A bell crank in a contactor's linkage is made of two 6.35 mm steel plates, 16.4 mm apart, and needs a centre that joins them and sits on a 20 mm shaft. The plates have 27.1 mm bores. The shaft's bush flanges leave 41 mm along the axis, centred between the plates. The shaft is pushed in last, through the frame, and must then turn with the crank. The crank swings 16 degrees and presses on the shaft with 4 kN, over 10,000 operations. Make 1,500 a year.

The plates must end up parallel and at the right distance, so the hub sets both. It is turned from S355, which welds well and matches structural plate.

Its middle is 32 mm across and exactly 16.4 mm wide. The plates slide onto 27 mm seats at either side, stop against these 2.5 mm shoulders, and are welded there.

At 40 mm overall, the hub leaves 0.5 mm at each bush flange. It thus keeps the crank in place between the bushes without extra rings. The 20 mm bore leaves a 3.5 mm wall under the seats.

An 8 mm cross hole goes through the thick middle, between the plates, for a spring pin that fixes the shaft once it is in. Bore and cross hole are finished after welding, which would otherwise pull them out of line. The zinc coat follows, with fits masked.

CAD program (OpenSCAD, mm):

```openscad
// Crank hub.

$fn = 96;

FORK = 16.4;
SHAFT_D = 20;
HUB_D = 32;
HUB_SEAT = 27;
HUB_L = 40;
HUB_PIN = 8;
CHAMFER = 0.5;
eps = 0.01;

module seat() {
    hull() {
        cylinder(d = HUB_SEAT, h = HUB_L - 2 * CHAMFER, center = true);
        cylinder(d = HUB_SEAT - 2 * CHAMFER, h = HUB_L, center = true);
    }
}

module hub() {
    difference() {
        rotate([90, 0, 0])
            difference() {
                union() {
                    seat();
                    cylinder(d = HUB_D, h = FORK, center = true);
                }
                cylinder(d = SHAFT_D, h = HUB_L + 2 * eps, center = true);
            }
        cylinder(d = HUB_PIN, h = HUB_D + 2 * eps, center = true);
    }
}

hub();
```
